- Front of a small connector housing; carries two upright nine-pin D-subs side by side.
- Datum: middle of the motor connector. The signal connector sits 16.5 mm outward.
- Each connector's D-shaped rear shell, 18.6 × 10 mm, passes through from the front, with the wide side of the D inward. Its flange stays outside.
- Jack screws, M3 × 8, 12.5 mm above and below each middle. They go through the 1 mm flange and this part into threads 6.5 mm deep in the housing.
- The housing's face reaches 16 mm up and down, 9.5 mm inward and 24.5 mm outward.
- The unit travels past fixed parts, which come within 8.5 mm on the inward side, up to 0.5 mm above the datum.
- The motor connector carries 72 V. Its metal shell is earthed, and this part must be earthed too.
- Hand plugging; 500 a year.

The jack screws fix the thickness. From 8 mm of thread the flange takes 1 mm, and a 1.5 mm plate leaves 5.5 mm in the housing without reaching the bottom.

A flat plate with shaped openings is laser work, so I cut it from 5052 sheet, then tumble and anodise it. Anodising insulates, so on the front a ring 5.5 mm across is masked round each screw hole. There the flanges bear on bare metal, and the motor connector's shell earths the plate.

- **Outline:** 32 × 34 mm, flush with the housing's face.
- **Notch:** below 1.3 mm above the datum the inner edge steps back to 7.5 mm. That clears the fixed parts by 1 mm at the side and 0.8 mm on top.
- **Openings:** two D shapes, 0.5 mm larger than the rear shells, so the jack screws set the position. A 6 mm web remains between them.
- **Screw holes:** four, 3.4 mm.

CAD program (CadQuery, mm):

```python
"""Connector plate. Flat, with x upward and y inward; the origin is the middle of the motor connector."""

import math
import cadquery as cq

CLEARANCE = {2.5: 2.9, 3: 3.4, 4: 4.5, 5: 5.5}
CARRIAGE_NEAR_Y = -74
LEDGE_Z = 48.5
BOX_W = 34
BOX_H = 32
BOX_STEP, BOX_STEP_Z = 2, 33.8  # clears the fixed parts
FACE_T = 1.5  # thickness of the plate
DSUB_YS = (-83.5, -100)  # motor pins, signal socket
DSUB_JACKS = 25
DSUB_REAR = (18.6, 10)
DSUB_R = 2.6
DSUB_TAPER = 10
DSUB_PLAY = 0.5  # cut-out over the rear shell
BOX_Y = CARRIAGE_NEAR_Y - BOX_W
BOX_Z = LEDGE_Z - BOX_H / 2


def dsub_outline(size, grow=0):
    """The D of a shell, long along x, with its wide side toward +y."""
    length, width = size[0] + 2 * grow, size[1] + 2 * grow
    return (
        cq.Sketch()
        .trapezoid(length + 2 * DSUB_R * math.tan(math.radians(DSUB_TAPER)), width, 90 - DSUB_TAPER, angle=180)
        .vertices()
        .fillet(DSUB_R + grow)
    )


inner, outer, step = CARRIAGE_NEAR_Y - DSUB_YS[0], BOX_Y - DSUB_YS[0], BOX_STEP_Z - BOX_Z
plate = (
    cq.Workplane("XY")
    .polyline([(-BOX_H / 2, outer), (BOX_H / 2, outer), (BOX_H / 2, inner), (step, inner), (step, inner - BOX_STEP), (-BOX_H / 2, inner - BOX_STEP)])
    .close()
    .extrude(FACE_T)
)

shell = cq.Workplane("XY").placeSketch(dsub_outline(DSUB_REAR, DSUB_PLAY / 2)).extrude(FACE_T)
jacks = cq.Workplane("XY").rarray(DSUB_JACKS, 1, 2, 1).circle(CLEARANCE[3] / 2).extrude(FACE_T)
for y in DSUB_YS:
    offset = (0, y - DSUB_YS[0], 0)
    plate = plate.cut(shell.translate(offset)).cut(jacks.translate(offset))

result = plate
```
